The last sheet of a stepper motor's stator stack carries flux like the 103 before it, and gives the rear housing a flat face to seal on. From the bore's axis, with x through one pole: the rotor is 34.88 mm across with 50 teeth and a gap of 0.06; eight coils, 8.1 mm wide inside and lying between 20.1 and 23.4 from the axis, sit on formers with 1 mm walls; the sheet in front has pegs of 2.01 × 0.25 mm at (25.3, 16) and its quarter turns; and M3 tie screws pass at (25.3, -16) and its quarter turns. The housing is 56.4 mm square with corners cut back to 19 for mounting screws, and its 1 mm sealing cord follows an octagon 26.35 to the flats. The motor holds 2 Nm, and 10,000 of these sheets are needed a year.

A flat profile with fine teeth that carries changing flux is a stamping, here in 0.5 mm M400-50A.

What makes it the last sheet is its four interlocks. They are 2 mm holes right through, which take the pegs of the sheet in front and leave nothing standing on the rear face. They lie outside the sealing cord.

Each of the eight poles has six teeth at the rotor's pitch of 7.2°. Round gaps of 1.35 mm leave teeth of 0.39 pitch, and round punches last better than narrow square ones. The poles are 5.6 mm wide, which leaves room for the formers inside the coils. Slots from 18.8 to 24.7 mm hold coil and former walls, and mouths of 1.8 mm let the winding needle in.

A pole's flux splits two ways, so the yoke needs half its width, 2.8 mm. It has 3.5 mm at the sides, and just 2.8 mm beside the tie screw holes.

The model, in build123d:

```python
"""Stator end sheet."""

import math
from functools import cache
from build123d import *

SIDE = 56.4
CHANNEL = 19
CHANNEL_R = 4
LIP_R = 2.5
TIE_AT = (25.3, -16)
M3_CLEAR = 3.4
SHEET_T = 0.5
BORE_D = 35
POLES, POLE_TEETH, ROTOR_TEETH = 8, 6, 50  # 200 steps a turn
TOOTH_PITCH = 360 / ROTOR_TEETH
GAP_D, GAP_SINK = 1.35, 0.1  # round tooth gaps leave teeth of 0.39 pitch
POLE_W, SHOE, YOKE, SLOT_MOUTH, SLOT_R = 5.6, 18.8, 24.7, 1.8, 1.5  # the slots' round corners carry the flux of the outer teeth
LOCK_D, LOCK_H, LOCK_PRESS = 2, 0.25, 0.01  # half-sheared interlocks
STATOR_LOCK_AT = (TIE_AT[0], -TIE_AT[1])
UP = (Align.CENTER, Align.CENTER, Align.MIN)


def tan(degrees):
    return math.tan(math.radians(degrees))


def polar(r, degrees, across=0):
    """The point r out along a direction, and across to its left."""
    c, s = math.cos(math.radians(degrees)), math.sin(math.radians(degrees))
    return (r * c - across * s, r * s + across * c)


def ring_of(count, r, start=0, across=0):
    return [polar(r, start + k * 360 / count, across) for k in range(count)]


TIES = ring_of(4, TIE_AT[0], across=TIE_AT[1])
STATOR_LOCKS = ring_of(4, STATOR_LOCK_AT[0], across=STATOR_LOCK_AT[1])
STATOR_GAPS = [polar(BORE_D / 2 + GAP_SINK, p * 360 / POLES + (k - POLE_TEETH / 2) * TOOTH_PITCH) for p in range(POLES) for k in range(1, POLE_TEETH)]


def cross_section():
    """The square with its four corner channels."""
    with BuildSketch() as s:
        Rectangle(SIDE, 2 * CHANNEL)
        Rectangle(2 * CHANNEL, SIDE)
        fillet(s.vertices().filter_by(lambda v: abs(abs(v.X) - abs(v.Y)) > 1), LIP_R)
        fillet(s.vertices().filter_by(lambda v: abs(abs(v.X) - abs(v.Y)) < 1e-3), CHANNEL_R)
    return s.sketch


def slot_section(inset=0.0, r=SLOT_R):
    """The winding slot between the poles at 0 and 45 degrees."""
    pole, shoe, yoke, between = POLE_W / 2 + inset, SHOE + inset, YOKE - inset, 180 / POLES
    with BuildSketch() as s:
        Polygon((shoe, pole), (yoke, pole), (yoke, yoke * tan(between)), polar(yoke, 2 * between, -pole), polar(shoe, 2 * between, -pole), (shoe, shoe * tan(between)), align=None)
        fillet(s.vertices(), r)
    return s.sketch


def slot_mouth(width):
    with BuildSketch() as s:
        with PolarLocations(SHOE, 1, 180 / POLES):
            Rectangle(7, width)
    return s.sketch


@cache
def stator_section():
    slot = slot_section() + slot_mouth(SLOT_MOUTH)
    with BuildSketch() as s:
        add(cross_section())
        # bore, slots, teeth and tie holes
        Circle(BORE_D / 2, mode=Mode.SUBTRACT)
        with PolarLocations(0, POLES):
            add(slot, mode=Mode.SUBTRACT)
        with Locations(*STATOR_GAPS):
            Circle(GAP_D / 2, mode=Mode.SUBTRACT)
        with Locations(*TIES):
            Circle(M3_CLEAR / 2, mode=Mode.SUBTRACT)
    return s.sketch


section = stator_section()
locks = STATOR_LOCKS
last = True

with BuildPart() as p:
    extrude(section, amount=SHEET_T)
    with Locations(*locks):
        Cylinder(LOCK_D / 2, SHEET_T if last else LOCK_H, align=UP, mode=Mode.SUBTRACT)
    if not last:
        with Locations(*[(x, y, SHEET_T) for x, y in locks]):
            Cylinder((LOCK_D + LOCK_PRESS) / 2, LOCK_H, align=UP)

result = p.part
```
